- Top of the yoke that hangs a stone saw's disc head from its upright swivel shaft.
- Datum: the shaft's axis, at this part's top face.
- The shaft has a 50 mm spigot, 8 mm long, and six M8 threads on a 96 mm circle.
- A fixed index plate, radius 120 mm, lies 3.5 mm above. From below, an M20 x 1.5 plunger reaches it straight in front and two M16 clamp screws 60 degrees to each side, all at radius 94 mm.
- A 16 mm stop pin stands at radius 115 mm, 45 degrees right of front.
- Two cheeks, 19 mm thick, begin 45 mm behind the axis, with inner faces 105 mm to each side. Their top edges round off from 175 mm behind.
- Load: 155 kg, centred 0.2 m behind, plus 500 N at 627 mm below.
- Wet; 40 a year.

Weight and cut together bend the plate with about 155 x 9.81 x 0.2 + 500 x 0.627 = 620 N m. I choose 19 mm S235. Across the centre, bore and screw holes leave 180 mm of width, and the stress is 620,000 / (180 x 19.05² / 6) = 57 MPa. The thickness also gives the plunger and clamp screws a full thread.

The outline is laser-cut. In front it is 248 mm wide and reaches 126 mm ahead, just past the index plate. From 45 mm behind the axis it narrows to 210 mm and fits between the cheeks for welding. It ends at 175 mm, where their edges round off.

The pilot is bored to 50.04 mm, because it centres the head on the shaft. The stop pin's hole is reamed 0.03 mm under size for a press fit. The other holes are drilled in a jig.

CAD program (OpenSCAD, mm):

```openscad
// Yoke plate. The origin lies on the shaft's axis, 377 mm below the top face; the front is at -y.

$fn = 96;

T19 = 19.05;
CLEAR_8 = 9;
DOWEL_FIT = 0.03;
YOKE_TOP = 377;
YOKE_HALF = 124;
YOKE_FRONT = -126;
YOKE_REAR = 215;
YOKE_R = 19.05;
YOKE_CORNER = 40;
YOKE_UNDER = YOKE_TOP - T19;
CHEEK_IN = YOKE_HALF - T19;
CHEEK_FRONT = 45;
SWIVEL_SHAFT_R = 25;
YOKE_PILOT = 2 * SWIVEL_SHAFT_R + 0.04;
SWIVEL_BOLTS = 96;
INDEX_CUT_R = 106;
INDEX_TRACK = 94;
PLUNGER_ANGLE = -90;
PLUNGER_D = 20;
CLAMP_ANGLES = [-30, -150];
CLAMP_D = 16;
C_STOP_ANGLE = -45;
STOP_D = 16;
C_STOP_R = INDEX_CUT_R + STOP_D / 2 + 1;

function polar(r, angle) = [r * cos(angle), r * sin(angle)];

module outline() {
    // front, with its two corners rounded
    hull() {
        for (side = [-1, 1])
            translate([side * (YOKE_HALF - YOKE_R), YOKE_FRONT + YOKE_R])
                circle(r = YOKE_R);
        translate([-YOKE_HALF, 0])
            square([2 * YOKE_HALF, CHEEK_FRONT]);
    }
    // rear, between the cheeks
    translate([-CHEEK_IN, 0])
        square([2 * CHEEK_IN, YOKE_REAR - YOKE_CORNER]);
}

module holes() {
    circle(d = YOKE_PILOT);
    for (k = [0:5])
        translate(polar(SWIVEL_BOLTS / 2, k * 60))
            circle(d = CLEAR_8);
    translate(polar(INDEX_TRACK, PLUNGER_ANGLE))
        circle(d = PLUNGER_D);
    for (a = CLAMP_ANGLES)
        translate(polar(INDEX_TRACK, a))
            circle(d = CLAMP_D);
    translate(polar(C_STOP_R, C_STOP_ANGLE))
        circle(d = STOP_D - DOWEL_FIT);
}

translate([0, 0, YOKE_UNDER])
    linear_extrude(height = T19)
        difference() {
            outline();
            holes();
        }
```
